Cross rails tie the two sides of a welded machine skid together. Two of them also carry the plate on which a robot arm stands.

- Fits between two parallel long rails whose inner faces are 980 mm apart. These are 180 mm high, and the top must be flush with theirs.
- A flat steel plate is welded along the top of the two loaded rails.
- Supply cables run lengthwise under the deck. They need a clear way at least 70 mm across, 200 mm from the skid's middle and 90 mm above the rail's underside.
- Worst load on one rail: 8 kN downward at mid-span, from the arm's weight and its peak motor torques.
- Dusty hall; painted after welding.
- Three per skid, 60 a year.

A span of 980 mm under 8 kN bends the rail with 8000·980/4 = 1.96 kN m. A 120 × 180 × 5 hollow section in S235 has about 143 cm³ against that, so it sees 14 MPa. A much lighter section would carry the load, but the 180 mm height brings the top flush, and the 120 mm width gives the plate above a broad seat.

The ends are sawn square, because they butt against flat walls. One 80 mm hole passes through both side walls at mid-height for the cables. It sits 200 mm off centre, where the bending is already down to about 60 % of its peak. Once the ends are welded shut, the same hole lets air out of the tube, so no separate vent is drilled.

CAD program (build123d, mm):

```python
"""Cross rail."""

from functools import cache
from build123d import *

HANGS = (Align.CENTER, Align.CENTER, Align.MAX)
CUT = Mode.SUBTRACT
FAR, NEAR = Rot(-90, 0, 0), Rot(90, 0, 0)


def side(s, y, x=0, z=0):
    """A place on the near (-1) or far (1) side, y from the middle, looking outward."""
    return Pos(x, s * y, z) * (FAR if s > 0 else NEAR)


SKID_WIDTH = 1220
RAIL_WIDTH, RAIL_HEIGHT, RAIL_WALL, RAIL_CORNER = 120, 180, 5, 8
BAY_WIDTH = SKID_WIDTH - 2 * RAIL_WIDTH
CABLE_WAY_D, CABLE_WAY_Y = 80, 200  # the cabinet's cables pass the rear rail and the cross rails, under the deck


def drill(places, diameter, depth):
    with Locations(*places):
        Cylinder(diameter / 2, depth, align=HANGS, mode=CUT)


def rail_section():
    with BuildSketch(Plane.YZ) as sketch:
        RectangleRounded(RAIL_WIDTH, RAIL_HEIGHT, RAIL_CORNER)
        RectangleRounded(RAIL_WIDTH - 2 * RAIL_WALL, RAIL_HEIGHT - 2 * RAIL_WALL, RAIL_CORNER - RAIL_WALL, mode=CUT)
    return sketch.sketch


@cache
def make_cross_rail():
    with BuildPart() as rail:
        extrude(rail_section(), BAY_WIDTH / 2, both=True)
        drill([side(1, RAIL_WIDTH / 2, CABLE_WAY_Y)], CABLE_WAY_D, RAIL_WIDTH)
    return rail.part


result = make_cross_rail()
```
